Each end of a motor rotor needs a part that supports its copper end ring at 42,000 rpm, where the copper alone would reach about 160 MPa after being softened by brazing, and that lets the finished rotor be balanced to G1 in two planes. Measured outwards from the rotor's iron, the copper ring is 53.40 mm across and fills the first 6 mm, needing some room to grow lengthwise when hot, and the shaft seat is 40.05 mm up to 16 mm, where at the front end a 52 mm shoulder begins. The rotor is inserted through a stator bore of 56.6 mm and works close to the winding's alternating field; 600 parts a year cover both ends.

Strength for its weight matters most in a part that must hold itself and the copper against rotation. Titanium grade 5 has it, and being non-magnetic it draws little of the winding's field. I turn the ring from bar.

The outside is 56 mm, which passes the stator with 0.3 mm all round. A 40.00 mm bore, 9.8 mm long, is shrunk onto the shaft by 0.05 mm. Rotation stresses the ring itself to about 4,430 x 106² = 50 MPa. Even doubled by the copper's load, that opens the bore by 100/114,000 x 40 = 0.035 mm, so it stays tight.

A lip 6.2 mm long and 1.3 mm thick reaches over the copper. Its bore is 53.33 mm, 0.07 mm tight, and since copper grows more than titanium, it grips harder when hot. Behind the copper, 0.2 mm stays free for growth.

Six radial M4 holes in the thick part take set screws, chosen when the rotor is balanced.

CAD program (build123d, mm):

```python
"""Balancing ring. z = 0 is its outer end; the rotor's iron lies at z = 16."""

from collections import namedtuple
from math import cos, radians, sin, tan
from build123d import *

CAP_SHRINK = 0.07
ROTOR_D = 56
ROTOR_BORE = 40
BAR_HOLE = 2.6
BAR_CIRCLE = 50.8
END_RING_W, BALANCE_W, CAGE_GAP = 6, 10, 0.2  # the gap lets the hot cage grow
DOWN = (Align.CENTER, Align.CENTER, Align.MAX)
Holes = namedtuple("Holes", "name mouths d depth tap point sink", defaults=(None, 140, 0))  # tap: (diameter, pitch, depth)


def polar(d, angle, z=0):
    return Vector(d / 2 * cos(radians(angle)), d / 2 * sin(radians(angle)), z)


def rim(d, angles, *stations):
    """Mouths of radial holes."""
    return [Plane(polar(d, a, z), z_dir=polar(2, a)) for a in angles for z in stations]


def chamfered(rows):
    """The corners (radius, z) of a turned outline."""
    corners, points = [Vector(d / 2, z) for d, z, *_ in rows], []
    for k, (corner, row) in enumerate(zip(corners, rows)):
        sides = corners[k - 1], corners[(k + 1) % len(rows)]
        points += [corner + (side - corner).normalized() * row[2] for side in sides] if row[2:] else [corner]
    return [(p.X, p.Y) for p in points]


def turned(outside, inside=None, grooves=()):
    """Revolves the half section between two outlines, and cuts its grooves."""
    inside = inside or [(0, outside[0][1]), (0, outside[-1][1])]
    with BuildSketch(Plane.XZ) as section:
        Polygon(*chamfered(outside + inside[::-1]), align=None)
        for g in grooves:
            half = (g.mouth / 2, g.width / 2 + g.ramp), (g.root / 2, g.width / 2)
            Polygon(*[(r, g.z - side * w) for side in (1, -1) for r, w in half[::side]], align=None, mode=Mode.SUBTRACT)
    revolve(section.sketch, Axis.Z)


def drilled(*patterns):
    """Cuts holes with their drill points and threads."""
    for h in patterns:
        with Locations(*h.mouths):
            Cylinder(h.d / 2, h.depth, align=DOWN, mode=Mode.SUBTRACT)
            if h.tap:
                Cylinder(h.tap[0] / 2, h.tap[2], align=DOWN, mode=Mode.SUBTRACT)
            if h.sink:
                Cone(0, h.sink / 2, h.sink / 2, align=DOWN, mode=Mode.SUBTRACT)
            if h.point < 180:
                with Locations((0, 0, -h.depth)):
                    Cone(0, h.d / 2, h.d / 2 / tan(radians(h.point / 2)), align=DOWN, mode=Mode.SUBTRACT)


def plain(d, length, edge=0.3):
    return [(d, 0, edge), (d, length, edge)]


CAGE_D, CAP_L = BAR_CIRCLE + BAR_HOLE, BALANCE_W + END_RING_W
BALANCE_RING = plain(ROTOR_D, CAP_L), [*plain(ROTOR_BORE, BALANCE_W - CAGE_GAP, 0.6),
                                       (CAGE_D - CAP_SHRINK, BALANCE_W - CAGE_GAP), (CAGE_D - CAP_SHRINK, CAP_L, 0.3)]  # its lip caps end ring and bars
BALANCE_HOLES = Holes("M4 balancing holes", rim(ROTOR_D, range(0, 360, 60), BALANCE_W / 2), 3.3, 12, (4, 0.7, 10), 118)

with BuildPart() as ring:
    turned(*BALANCE_RING)
    drilled(BALANCE_HOLES)

result = ring.part
```
